A swivelling arm on top of a post turns on this part, and so does a monitor at the end of its arm. Both are 45 mm round with a 35 mm bore, drilled across for a 5 mm spring pin 15 mm from the end.

What turns on it, measured from the thrust face:
- a hub with two flanged bushes, 20 mm bore, 39 mm long over the 30 mm flanges;
- a 2.5 mm washer, 10.5 mm bore, which must not turn; its keyway takes a 2.5 mm pin at 7.3 mm radius;
- a disc spring, 1.3 mm high, and an M10 locknut, 11.4 mm high. The hub's cap leaves 57 mm.

A 6 mm hardened pin at 19 mm radius stands 6 mm out of the thrust face and stops the hub. Seen along the axis, it lies at right angles to the spring pin, which sets where the hub stops.

Loads: 60 N m bending, 53 N m against the stop, and 1.4 kN from the spring. Disinfectant reaches it. 240 a year.

Everything here is round about one axis, so it is turned from bar, in 303 stainless because the journal must not rust under plastic bushes.

The journal is 19.95 mm in diameter and 38.5 mm long. That is 0.5 mm less than hub and flanges, so the nut clamps the bushes and not the shoulder. 60 N m bends it to 77 MPa. The M10 stub ends at 56 mm, 1.8 mm past the locknut and 1 mm under the cap.

The collar is 48 mm across, which leaves 2 mm of steel outside the stop pin, and 18 mm thick. 53 N m at 19 mm is 2.8 kN on the pin, so it is seated 14 mm deep. The washer's pin goes 7.5 mm into the journal's end. Both holes are reamed slightly under size for a press fit.

The shank, 34.8 x 30 mm, leaves 0.1 mm all round for adhesive, and is cross-drilled for the spring pin.

The model, in CadQuery:

```python
"""Plug spindle."""

import cadquery as cq

PRESS = 0.03  # a dowel's hole is reamed so much under size

JOURNAL_FIT = 19.95
JOURNAL_L = 38.5
STUB_END = 56
COLLAR_D, COLLAR_H, PLUG_D, PLUG_L, PLUG_PIN = 48, 18, 35, 30, 15
STOP_R = 19
STOP_D = 6
STOP_SEAT = 14
KEY_PIN_R, KEY_PIN_D, KEY_PIN_SEAT = 7.3, 2.5, 7.5  # keys the washer, so that the hub can't turn the nut


def hole(x, z, d, depth):
    return cq.Workplane("XY", origin=(x, 0, z)).circle(d / 2).extrude(-depth)


def reamed(x, z, d, depth):
    return hole(x, z, d, depth).union(hole(x, z, round(d - 0.2, 1), depth + 1.5))


JOURNAL = [(0, STUB_END), (4, STUB_END), (5, STUB_END - 1), (5, JOURNAL_L), (9, JOURNAL_L), (JOURNAL_FIT / 2, JOURNAL_L - 1), (JOURNAL_FIT / 2, 0)]


def collar(height):
    return [(COLLAR_D / 2 - 0.5, 0), (COLLAR_D / 2, -0.5), (COLLAR_D / 2, 0.5 - height), (COLLAR_D / 2 - 0.5, -height)]


def shank(d, start, length):
    end = start - length
    return [(d / 2, start), (d / 2, end + 1.5), (d / 2 - 1.5, end), (0, end)]


PLUG_FIT = PLUG_D - 0.2  # bonded, then pinned
PLUG_SPINDLE = JOURNAL + collar(COLLAR_H) + shank(PLUG_FIT, -COLLAR_H, PLUG_L)

pin_hole = (
    cq.Workplane("XZ", origin=(0, 0, -COLLAR_H - PLUG_PIN))
    .circle(5 / 2)
    .extrude(PLUG_D / 2, both=True)
)

result = (
    cq.Workplane("XZ")
    .polyline(PLUG_SPINDLE)
    .close()
    .revolve(360, (0, 0, 0), (0, 1, 0))
    .cut(reamed(STOP_R, 0, STOP_D - PRESS, STOP_SEAT))
    .cut(reamed(KEY_PIN_R, JOURNAL_L, KEY_PIN_D - PRESS / 2, KEY_PIN_SEAT))
    .cut(pin_hole)
)
```
